A palletizing robot slews on a fixed base. This part ends its travel, yet must let it reach 180° either way. 600 are needed a year.

Heights are from the axle's centre.
- It rocks on a 30 mm axle across a slot 38 mm wide. A rubber washer on each side needs 4 mm.
- Each slot end is upright, 56 mm from the axle, up to 14 mm high. It then slopes outward at 16° from vertical to the mouth at 73 mm.
- A lug 78 mm wide on the turning frame passes overhead, from 235 to 335 mm high. It pushes the part over by 22° to either side and must then be held.
- In a crash at full speed the part takes about 5 kJ. It must give way below 95 kN, before the axle, its screws or the base, and be cheap to replace.
- Dust and hose water reach it.

The part has to be the weakest link and bend without snapping, so I flame-cut it from 30 mm plate of soft S235 and machine only the pivot. The plate leaves the 4 mm on each side that the washers need.

The foot is round, with a radius of 50 mm, and turns freely in the slot. Each flank tapers by 6°. Leaning 22°, the flank therefore lies flat on the 16° slope and does not bear on an edge.

The head is 100 mm wide and ends 293 mm above the axle, well inside the lug's height. At the slot's mouth the leaning pin is about 80 mm wide. Plate this thick yields at 225 MPa or more, so the pin yields fully from 225 × 30 × 80²/4 = 10.8 kN m. The lug pushes on the head's lower corner, 182 mm higher, so that is about 59 kN. But S235 has no upper limit on its yield, and at 360 MPa the pin would stand up to 95 kN. The plate must therefore be ordered with a certified yield of 300 MPa at most, which gives way at about 79 kN. The steel hardens as it bends and can pass 360 MPa, so the peak force is to be tested. The energy it takes is to be tested too.

The model, in FreeCAD:

```python
"""Stop pin, lying flat: x and y start at the axle's centre, height runs along y, and z runs through the plate from one face."""

import math
import FreeCAD as App
import Part
from FreeCAD import Vector


def polar(r, degrees, about=(0, 0)):
    return about[0] + r * math.cos(math.radians(degrees)), about[1] + r * math.sin(math.radians(degrees))


LEAD_IN = 1
STOP_THICK = 30
STOP_FOOT = 50
STOP_TAPER = 6
STOP_AXLE = (30, 94)


def rounded(previous, corner, following, r):
    """The start, middle and end of the arc that rounds a corner."""
    before = (corner - previous).normalize()
    after = (following - corner).normalize()
    outward = (before - after).normalize()
    half = before.getAngle(after) / 2
    leg = r * math.tan(half)
    return [corner - before * leg, corner - outward * (r * (1 / math.cos(half) - 1)), corner + after * leg]


STOP_WAIST = polar(208, 90 + STOP_TAPER, polar(STOP_FOOT, STOP_TAPER))
STOP_HEAD = [(*STOP_WAIST, 60), (31, 243, 20), (50, 271, 10), (50, 293, 4)]

# The flanks leave the round foot at its tangent points
x, y = polar(STOP_FOOT, STOP_TAPER)
foot_right, foot_left = Vector(x, y, 0), Vector(-x, y, 0)
corners = STOP_HEAD + [(-x, y, r) for x, y, r in STOP_HEAD[::-1]]
points = [foot_right] + [Vector(x, y, 0) for x, y, r in corners] + [foot_left]

edges = []
last = foot_right
for k, corner in enumerate(corners):
    start, middle, end = rounded(points[k], points[k + 1], points[k + 2], corner[2])
    edges.append(Part.LineSegment(last, start).toShape())
    edges.append(Part.Arc(start, middle, end).toShape())
    last = end
edges.append(Part.LineSegment(last, foot_left).toShape())
edges.append(Part.Arc(foot_left, Vector(0, -STOP_FOOT, 0), foot_right).toShape())
blank = Part.Face(Part.Wire(edges)).extrude(Vector(0, 0, STOP_THICK))

# Axle seat, with a lead-in at the top face
r = STOP_AXLE[0] / 2
profile = Part.makePolygon([
    Vector(0, 0, -1),
    Vector(r, 0, -1),
    Vector(r, 0, STOP_THICK - LEAD_IN),
    Vector(r + LEAD_IN, 0, STOP_THICK),
    Vector(0, 0, STOP_THICK),
    Vector(0, 0, -1),
])
seat = Part.Face(profile).revolve(Vector(0, 0, 0), Vector(0, 0, 1), 360)

result = blank.cut(seat)
Part.show(result)
```
